This member closes the top of a side bay in a welded cabin, between two 80 mm square steel posts whose facing sides are 970 mm apart. Measure from the front post's face.

- Its underside is 2,020 mm above the floor; a door closes just below, its top at 2,015 mm.
- The door's safety switch hangs underneath on two M5 screws, at 116 and 176 mm, 23 mm inboard of the posts' centre line. Its magnet holds the door with 500 N, sideways.
- A door jamb meets the underside from 692 to 772 mm.
- Cable hangers go on the cabin's inner face at 360 and 820 mm, 20 mm above the underside, one M5 screw each.

The cabin has one of these on its left and one on its right, and only the right has a door. One piece should serve both. That makes 80 a year.

The main load is sideways: 500 N at 146 mm from one end of a 970 mm span, or 500 × 146 × 824 / 970 = 62 Nm. So the section lies flat. An S235 tube 80 mm wide, 40 mm high and 5 mm thick has about 20 cm³ in that direction, which gives 3 MPa. Its width matches the posts, so both sides weld flush, and at 40 mm high its middle falls on the hangers' line.

All fixings are M5 threads in the 5 mm wall, one diameter long. The hanger holes at 360 and 820 mm are repeated in both side walls, because the inner face changes sides between left and right. The two switch holes are in the bottom wall; on the doorless side they stay empty, which is cheaper than a second part number.

It is sawn square, drilled and tapped in a jig, and powder-coated after the frame is welded.

The part in build123d (millimetres):

```python
"""Rear side header. The front post's face is at x = 1240 and the rear post's at x = 2210; z = 0 is the tube's middle, 20 above its underside. +Y points into the cabin on the right side, and out of it on the left."""

from functools import cache
from types import SimpleNamespace as Sizes
from build123d import *

def grid(us, vs):
    return [(u, v) for u in us for v in vs]


def both(size, middle=0):
    return middle - size, middle + size


POST = Sizes(side=80, wall=5, x=850, rows=(50, 1200, 2250), plate=16)
WALL_M = POST.wall  # screws in the frame's tubes get one diameter of thread
BAYS = [(a + POST.side / 2, b - POST.side / 2) for a, b in zip(POST.rows, POST.rows[1:])]
HEADER = 40
PROFILE = Sizes(side=40, slot=8, groove=10, wall=4, core=16, web=12, port=6.8, head=12)
DOOR = Sizes(width=800, side_width=680, z=1060, height=1910, hinges=(-818, 0, 818), handle=152, grip=175, gap=3, lock=140, lock_screws=both(30))  # heights from a leaf's middle
HINGE = Sizes(opens=110, height=62, thick=10, fixed=25, leaf=90, fixed_screw=17, leaf_screw=23, screws=both(19))
SIDE_HINGE = 1929
HANGERS = Sizes(sides=(450, 950, 1600, 2060), across=both(450), line=(-6400, -5500, -4500, -3500, -2300, -1050, -300, 1100, 2000, 3000), off=9.5)
CUT = Mode.SUBTRACT
MIDDLE = [(0, 0)]


def across(axis, at=0):
    return {"X": Plane.YZ.offset(at), "Y": Plane.XZ.offset(-at), "Z": Plane.XY.offset(at)}[axis]


def spot(axis, at, place=(0, 0)):
    return across(axis, at).from_local_coords(place)


def pad(sketch, start, end, axis="Z", mode=Mode.ADD):
    extrude(across(axis, start) * sketch, abs(end - start), dir=spot(axis, end - start).normalized(), mode=mode)


def rod(d, start, end, axis="Z", at=MIDDLE, mode=Mode.ADD):
    with BuildSketch() as circles:
        with Locations(*at):
            Circle(d / 2)
    pad(circles.sketch, start, end, axis, mode)


def bore(d, start, end, axis="Z", at=MIDDLE):
    rod(d, start, end, axis, at, CUT)


def box_section(width, height, wall):
    """Cold-formed hollow section to EN 10219."""
    with BuildSketch() as shape:
        RectangleRounded(width, height, 1.5 * wall)
        RectangleRounded(width - 2 * wall, height - 2 * wall, wall / 2, mode=CUT)
    return shape.sketch


def wall_holes(d, side, at, half=POST.side / 2, depth=POST.wall + 2):
    """Holes through one wall of a hollow section."""
    sign = int(side[0] + "1")
    bore(d, sign * half, sign * (half - depth), side[1], at)


def rail(width, height, span, **holes):
    """A length of the frame's hollow section along X, tapped at places in its top, bottom, left or right wall."""
    with BuildPart() as tube:
        pad(box_section(width, height, POST.wall), *span, "X")
        for wall, at in holes.items():
            side, half = {"top": ("+Z", height), "bottom": ("-Z", height), "left": ("+Y", width), "right": ("-Y", width)}[wall]
            wall_holes(WALL_M, side, at, half / 2)
    return tube.part


def header(span, hangers, **holes):
    at = [(x, 0) for x in hangers if span[0] < x < span[1]]
    return rail(POST.side, HEADER, span, left=at, right=at, **holes)


def lock_x(width):
    """The middle of a door's interlock, from the hinge."""
    return DOOR.gap + width - DOOR.lock


LOCK_Y = HINGE.thick + PROFILE.side + 23


@cache
def make_rear_side_header():
    locks = [SIDE_HINGE - lock_x(DOOR.side_width) + dx for dx in DOOR.lock_screws]
    return header(BAYS[1], HANGERS.sides, bottom=grid(locks, (LOCK_Y - POST.rows[0],)))


result = make_rear_side_header()
```
